A folding antenna mast needs a bracket on the left side of a quadcopter. Axes: x left, y aft, z up, origin midway between the rotors.

The bracket sits on two 6 mm standoffs at (12, ±36), between plates at z 3 and z 38. The mast is 8 mm wide with its inner face at x 39.2, and 10 mm thick. Round lands make it 8.4 mm wide at the pivot, an M3 screw along x at y -14, z 14. Raised, it leans 29 degrees aft. It folds 120 degrees forward and must stop at both ends. Its heel reaches 13 mm past the pivot. With its antenna it weighs about 25 g, and people will push on it.

Motor wires leave the body below z 13, past y ±35; between there, they and the circuit boards stay within x 30. Four 1 mm wires run from the body to the mast and need tying near the pivot, away from the propellers. Those are 229 mm discs about (150, ±122.5), at z 25 to 37. 20,000 a year, dry outdoor use.

One moulding in PA6-GF30 does all of it, stiff enough to hold the mast's angle. Two sleeves are clamped in the 35 mm between the plates, so the bracket needs no screws of its own. A moulding of this length varies by about 0.15 mm either way and a standoff by about 0.1, so plain sleeves just as long as the standoffs could be 0.25 mm loose and let the mast rock. These are 34.7 mm long, at most 34.85, so that the top plate always comes down on the standoffs. Each has three pips on its top end, 1 mm wide and 0.6 mm high. They reach at least 35.15 mm, and the plate crushes them as its screws are tightened. They are turned to lie wholly under the plate, whose edge crosses the sleeves' ends.

A band 6 mm wide joins the sleeves and bulges out round the body. It starts at z 16, 3 mm above the motor wires. Grooves from below core it, so that it cools evenly.

The mast turns in a fork with a gap of 8.4 mm. The outer cheek is 3 mm thick and spot-faced for washers. The inner one has a hexagonal pocket, 5.8 mm across, that keeps the nut from turning. Slides form these and the pivot's hole.

Between the cheeks a wedge-shaped web is both stops: the raised mast leans on its front, and the folded mast's heel meets its underside. A small eye on the band's inner face takes a cable tie for the four wires, just ahead of the pivot.

CAD program (build123d, mm):

```python
"""Mast saddle."""

import math
from build123d import *

LOWER_T = 3
BAY = 35  # clear height between lower and top plate
TOP_Z = LOWER_T + BAY
MID_POST = (12, 36)
DRAFT = 1
LEAST_DRAFT, ROOT_R, POCKET_R = 0.6, 0.8, 1.5  # on sleeves, bores and narrow grooves; in the floors and corners of pockets
SLEEVE_D, SLEEVE_BORE = 10, 6.1  # they push over the standoffs
SLEEVE_TOP = TOP_Z - 0.3  # always below the standoffs' ends
CRUSH_PIP, PIP_TURN = (1, 0.4, 0.6), 70  # three on each sleeve's top end, for the top plate to crush: width at root and tip, height; turned to lie under that plate
SADDLE_TOP, SADDLE_BOTTOM, FORK_BOTTOM = 33, 16, 8
SADDLE_PATH = [(MID_POST[0], -MID_POST[1]), (25.5, -32.5), (36, -20.5), (36, 28.5), (24.5, 38), MID_POST]
SADDLE_W, FORK_WALL, FORK_PLAY = 6, 3, 0.2
SADDLE_WALL, SADDLE_GROOVE, WEB_LEDGE = 2.2, 2.2, 0.6  # the band and the web are cored from below
SADDLE_RECESS = (25, 10, 11, 3.6)  # and over the nut from inside: z, length, height, depth
EYE_AT, EYE_SLOT, EYE_WALL, EYE_H = 6.5, (3.6, 1.6), 1.8, 5  # an eye inside the band's front slant, where the four wires are tied out of the propellers' reach
WASHER_SEAT = (7.6, 0.3)  # a flat spot face in the outer cheek: diameter, depth
NUT_POCKET_AF, NUT_POCKET_DEPTH = 5.8, 3  # holds the pivot's nut against turning
MAST_X, MAST_W, MAST_T, MAST_LEAN = 39.2, 8, 10, 29
PIVOT, PIVOT_HOLE, MAST_FOLD = (-14, 14), 3.4, 120  # for packing it lies forward along the body, under the propeller
FORK_REAR, WEB_REAR, INNER_LUG_REAR = 20.5, 20, -7.5
FORK_EDGE = [(-20, SADDLE_BOTTOM, 0), (-19.6, 10, 3), (-13, FORK_BOTTOM, 4), (-7, 10, 2), (FORK_REAR - 1.5, 10, 1), (FORK_REAR, SADDLE_BOTTOM, 0), (FORK_REAR - 0.3, SADDLE_TOP, 0), (-12, SADDLE_TOP, 0)]  # (y, z)
UP = (Align.CENTER, Align.CENTER, Align.MIN)
DOWN = (Align.CENTER, Align.CENTER, Align.MAX)


def sin(angle):
    return math.sin(math.radians(angle))


def cos(angle):
    return math.cos(math.radians(angle))


def tan(angle):
    return math.tan(math.radians(angle))


def outline(corners):
    """A polygon whose corners (x, y, radius) are rounded."""
    with BuildSketch() as sketch:
        Polygon(*[corner[:2] for corner in corners], align=None)
        for radius in sorted({r for _, _, r in corners if r}):
            fillet([v for v in sketch.vertices() if any(r == radius and math.hypot(v.X - x, v.Y - y) < 1e-6 for x, y, r in corners)], radius)
    return sketch.sketch


def both_sides(corners):
    return corners + [(-x, y, r) for x, y, r in reversed(corners) if x]


def turned(*points):
    """A section (radius, z) to revolve about z."""
    with BuildSketch(Plane.XZ) as sketch:
        Polygon(*points, align=None)
    return sketch.sketch


def drafted(sketch, top, bottom, angle=DRAFT):
    """From a sketch on the parting plane up to z = top and down to z = bottom, narrowing both ways."""
    z = sketch.center().Z
    with BuildPart() as part:
        for end, direction in ((top, 1), (bottom, -1)):
            if abs(end - z) > 1e-6:
                extrude(sketch, abs(end - z), dir=(0, 0, direction), taper=angle)
    return part.part


def flat(corners, z):
    return Pos(0, 0, z) * outline(corners)


def oblong(x0, y0, x1, y1, radius=0):
    return [(x0, y0, radius), (x1, y0, radius), (x1, y1, radius), (x0, y1, radius)]


def pocket(sketch, depth, direction, angle=DRAFT, radius=ROOT_R):
    """The room of a cored pocket, with its draft and a rounded floor."""
    with BuildPart() as room:
        extrude(sketch, depth, dir=direction)
        mouth, *walls, _ = room.faces().sort_by(Axis((0, 0, 0), direction))
        draft(walls, Plane(mouth.center(), z_dir=direction), angle)
        fillet(room.faces().sort_by(Axis((0, 0, 0), direction))[-1].edges(), radius)
    return room.part


def sleeves(places, parting):
    r, slope = SLEEVE_D / 2, tan(LEAST_DRAFT)
    with BuildPart() as sleeve:
        revolve(turned((0, LOWER_T), (r - (parting - LOWER_T) * slope, LOWER_T), (r, parting), (r - (SLEEVE_TOP - parting) * slope, SLEEVE_TOP), (0, SLEEVE_TOP)), Axis.Z)
        root, tip, high = CRUSH_PIP
        with Locations((0, 0, SLEEVE_TOP)):
            with PolarLocations((SLEEVE_D + SLEEVE_BORE) / 4, 3, PIP_TURN):
                Cone(root / 2, tip / 2, high, align=UP)
    return [Pos(*place) * sleeve.part for place in places]


def sleeve_bores(places, parting):
    r, slope = SLEEVE_BORE / 2, tan(LEAST_DRAFT)
    with BuildPart() as bore:
        revolve(turned((0, LOWER_T), (r + (parting - LOWER_T) * slope, LOWER_T), (r, parting), (r + (TOP_Z - parting) * slope, TOP_Z), (0, TOP_Z)), Axis.Z)
    return [Pos(*place) * bore.part for place in places]


def strip(points, width, z):
    """A band of that width along a path."""
    with BuildSketch(Plane.XY.offset(z)) as sketch:
        for a, b in zip(points, points[1:]):
            SlotCenterPoint(((a[0] + b[0]) / 2, (a[1] + b[1]) / 2), b, width)
    return sketch.sketch


FORK_X = (MAST_X - FORK_PLAY, MAST_X + MAST_W + FORK_PLAY)  # the cheeks' inner faces
WASHER_X = FORK_X[1] + FORK_WALL - WASHER_SEAT[1]
BAND_SLANT = Plane((*SADDLE_PATH[1], SADDLE_BOTTOM), x_dir=Vector(SADDLE_PATH[2]) - Vector(SADDLE_PATH[1]), z_dir=(0, 0, 1))
EYE = BAND_SLANT.location * Pos(EYE_AT, SADDLE_W / 2)  # on the band's inner face: x along it, y inward


def behind_mast(z, lean):
    """The point (y, z) of the mast's rear face at that height."""
    return PIVOT[0] + (z - PIVOT[1]) * tan(lean) + MAST_T / 2 / cos(lean), z


WEB_RIDGE = behind_mast(PIVOT[1] - MAST_T / 2 * sin(MAST_LEAN - MAST_FOLD / 2) / cos(MAST_FOLD / 2), MAST_LEAN)  # where its rear face, raised and folded, cross
WEB_TAIL = (WEB_REAR, WEB_RIDGE[1] + (WEB_REAR - WEB_RIDGE[0]) / tan(MAST_LEAN - MAST_FOLD))


def saddle_cores():
    """The grooves in the band, either side of the pivot, and the pocket in the web."""
    front, *bends, rear = SADDLE_PATH
    toward = lambda start, end, distance: tuple(Vector(start) + (Vector(end) - Vector(start)).normalized() * distance)[:2]
    sleeve, recess = (SLEEVE_D + SADDLE_GROOVE) / 2, (SADDLE_RECESS[1] + SADDLE_W) / 2
    ways = ([toward(front, bends[0], sleeve), bends[0], toward(bends[1], bends[0], SADDLE_WALL)], [(bends[1][0], PIVOT[0] + recess), *bends[2:], toward(rear, bends[-1], sleeve)])
    grooves = [pocket(strip(way, SADDLE_GROOVE, SADDLE_BOTTOM), SADDLE_TOP - SADDLE_BOTTOM - SADDLE_WALL, (0, 0, 1), LEAST_DRAFT, ROOT_R) for way in ways]
    with BuildPart() as web:
        add(pocket(flat(oblong(FORK_X[0] + WEB_LEDGE, WEB_RIDGE[0] + SADDLE_WALL, FORK_X[1] - WEB_LEDGE, FORK_REAR - SADDLE_WALL, POCKET_R), SADDLE_BOTTOM), SADDLE_TOP - SADDLE_BOTTOM - SADDLE_WALL, (0, 0, 1)))
        split(bisect_by=Plane((0, *WEB_RIDGE), z_dir=(0, cos(MAST_LEAN), -sin(MAST_LEAN))).offset(SADDLE_WALL))
    return [*grooves, web.part]


def tie_eye():
    """A bridge on the band's inner face; the tie passes behind its bar."""
    half, depth, root = EYE_SLOT[0] / 2, EYE_SLOT[1], -EYE_WALL / 2
    edge = [(half, depth, ROOT_R / 2), (half, root, 0), (half + EYE_WALL, root, 0), (half + EYE_WALL, depth + EYE_WALL, POCKET_R)]
    with BuildPart() as eye:
        extrude(outline(both_sides(edge)), EYE_H, dir=(0, 0, 1))
        draft(eye.faces().sort_by(Axis.Z)[1:-1], Plane.XY, DRAFT)
    return EYE * eye.part


def hexagon(across_flats, z=0):
    with BuildSketch(Plane.XY.offset(z)) as sketch:
        RegularPolygon(across_flats / 2, 6, major_radius=False)
    return sketch.sketch


posts, (inner, outer) = (SADDLE_PATH[0], SADDLE_PATH[-1]), FORK_X
inside, (z, length, height, depth) = Plane.YZ.offset(inner - SADDLE_W), SADDLE_RECESS
with BuildPart() as fork:
    extrude(Plane.YZ.offset(inner - SADDLE_W) * outline(FORK_EDGE), outer + FORK_WALL - inner + SADDLE_W, dir=(1, 0, 0))
    add([drafted(flat(oblong(outer, -2 * FORK_REAR, outer + FORK_WALL, 2 * FORK_REAR), SADDLE_BOTTOM), TOP_Z, 0),
         drafted(flat(oblong(inner - SADDLE_W, -2 * FORK_REAR, inner, INNER_LUG_REAR), SADDLE_BOTTOM), SADDLE_BOTTOM, 0)], mode=Mode.INTERSECT)
with BuildPart() as saddle:
    extrude(strip(SADDLE_PATH, SADDLE_W, SADDLE_BOTTOM), SADDLE_TOP - SADDLE_BOTTOM, dir=(0, 0, 1), taper=LEAST_DRAFT)
    add(sleeves(posts, SADDLE_BOTTOM))
    add(tie_eye())
    add(fork.part)
    with BuildSketch(Plane.YZ.offset(inner - 1)):  # the web stops the mast both ways: raised it leans on the front, folded its heel meets the underside
        Polygon(WEB_RIDGE, WEB_TAIL, (WEB_REAR - (SADDLE_TOP - WEB_TAIL[1]) * tan(DRAFT), SADDLE_TOP), behind_mast(SADDLE_TOP, MAST_LEAN), align=None)
    extrude(amount=outer - inner + 2)
    add(saddle_cores(), mode=Mode.SUBTRACT)
    with Locations(Plane.YZ.offset(WASHER_X) * Pos(*PIVOT)):
        Cylinder(WASHER_SEAT[0] / 2, FORK_WALL, align=UP, mode=Mode.SUBTRACT)
        Cylinder(PIVOT_HOLE / 2, WASHER_X - inner + SADDLE_W, align=DOWN, mode=Mode.SUBTRACT)
    extrude(inside * Pos(*PIVOT) * hexagon(NUT_POCKET_AF), NUT_POCKET_DEPTH, mode=Mode.SUBTRACT)
    add(pocket(inside * Pos(PIVOT[0], z) * outline(oblong(-length / 2, -height / 2, length / 2, height / 2, POCKET_R)), depth, (1, 0, 0)), mode=Mode.SUBTRACT)
    add(sleeve_bores(posts, SADDLE_BOTTOM), mode=Mode.SUBTRACT)

result = saddle.part
```
